- Takes the torque of a small gearmotor, 61 mN·m, to the first gear of a string drive.
- Datum: the front face of the rear plate, z = 0; the motor lies toward +z. Sizes in mm.
- Motor shaft: 2 mm, from the front plate's face at z = 11 back to z = 6, with a flat 0.8 from its axis over that length. The shaft can't be pressed on: the gearhead wouldn't bear it.
- Driven gear: module 0.4, 24 teeth, centres 9.4 apart, teeth from z = 0.3 to 3.3.
- A second gear, 10.4 across, turns on that same axis from z = 3.6.
- A ball bearing, 3 × 6 × 2, lies in the rear plate from z = −2 to 0. Its outer ring floats.
- Thousands of closings, greased, in a dry room. Yearly need: 30.

Centres of 9.4 mm and a 24-tooth partner leave 23 teeth. They are 3 mm wide and end before the second gear begins. From there a 6 mm hub runs on toward the motor, 1.2 mm clear of that gear.

The tooth load is small, 61 N·mm / 4.6 mm = 13 N, but the same teeth carry it at every closing. They are hobbed in 16MnCr5 and case-hardened. The hub stays soft, because it holds the thread of an M2 set screw. The screw bears on the shaft's flat, in a wall of almost 2 mm.

The bore is reamed to 2.03 mm, so the pinion slips onto the shaft by hand. It ends 0.5 mm short of the front plate.

At the other end a ground journal of 3.005 mm takes the bearing's inner ring with a light press. A 3.8 mm shoulder touches that ring only. So the gear is held on both sides, and its load doesn't hang on the gearhead alone.

The model, in CadQuery:

```python
"""Pinion. Its teeth are case-hardened like those that they drive; the hub stays soft for the set screw's thread.

Here z = 0 is the rear plate's back face, so the brief's datum lies at z = 3.5."""

import math
import cadquery as cq

MR63 = (3, 6, 2)
RUNNING = 0.03
JOURNAL_D = MR63[0] + 0.005
LEAD_IN = 0.3
MAIN_SHAFT_D = 2
REAR_T = 3.5
MODULE = 0.4
PINION_TEETH = 23
BACKLASH = 0.04
GEAR_Z, GEAR_W = 3.8, 3  # level with the driven gear's teeth; the wound strings' 150 N go from that gear to an idler on its other side, not through the pinion
SHOULDER_D = 3.8
PINION_HUB_D, PINION_END, PINION_BORE_DEPTH, SET_SCREW_Z = 6, 14, 6, 11.5


def polar(radius, angle):
    return radius * math.cos(math.radians(angle)), radius * math.sin(math.radians(angle))


def slope(angle):
    return math.tan(math.radians(angle))


def turned(*profile):
    """A body of revolution about Z from points (diameter, z)."""
    return cq.Workplane("XZ").polyline([(d / 2, z) for d, z in profile]).close().revolve(360, (0, 0, 0), (0, 1, 0))


def drill_point(d):
    return d / 2 / slope(59)


def reamed(d, depth):
    """A blind reamed hole down from z = 0; the drill goes 0.5 further."""
    pilot = round(d, 1) - 0.1
    return turned((0, 0), (d, 0), (d, -depth), (pilot, -depth), (pilot, -depth - 0.5), (0, -depth - 0.5 - drill_point(pilot)))


def teeth(module, count, z):
    """An involute gear's outline at height z, with a tooth on +X."""
    pitch_r = module * count / 2
    base_r, tip_r, root_r = pitch_r * math.cos(math.radians(20)), pitch_r + module, pitch_r - 1.25 * module

    def involute(r):
        a = math.acos(min(base_r / r, 1))
        return math.degrees(math.tan(a) - a)

    def half(r):
        return math.degrees((math.pi * module - BACKLASH) / 4 / pitch_r) + involute(pitch_r) - involute(r)

    outline = cq.Workplane("XY", origin=(0, 0, z))
    for k in range(count):
        a = 360 * k / count
        root = polar(root_r, a - half(root_r))
        outline = outline.lineTo(*root) if k else outline.moveTo(*root)
        outline = (
            outline.threePointArc(polar(pitch_r, a - half(pitch_r)), polar(tip_r, a - half(tip_r)))
            .lineTo(*polar(tip_r, a + half(tip_r)))
            .threePointArc(polar(pitch_r, a + half(pitch_r)), polar(root_r, a + half(root_r)))
        )
    return outline.close()


JOURNAL_END = REAR_T - MR63[2]


def journal():
    """The pinion's rear journal and shoulder."""
    return (MR63[0] - 2 * LEAD_IN, JOURNAL_END), (JOURNAL_D, JOURNAL_END + LEAD_IN), (JOURNAL_D, REAR_T), (SHOULDER_D, REAR_T), (SHOULDER_D, GEAR_Z)


pinion = (
    turned((0, JOURNAL_END), *journal(), (PINION_HUB_D, GEAR_Z), (PINION_HUB_D, PINION_END - LEAD_IN), (PINION_HUB_D - 2 * LEAD_IN, PINION_END), (0, PINION_END))
    .union(teeth(MODULE, PINION_TEETH, GEAR_Z).extrude(GEAR_W))
    .cut(reamed(MAIN_SHAFT_D + RUNNING, PINION_BORE_DEPTH).translate((0, 0, PINION_END)))
    .cut(cq.Workplane("YZ", origin=(0, 0, SET_SCREW_Z)).circle(2 / 2).extrude(PINION_HUB_D, both=True))
)

result = pinion
```
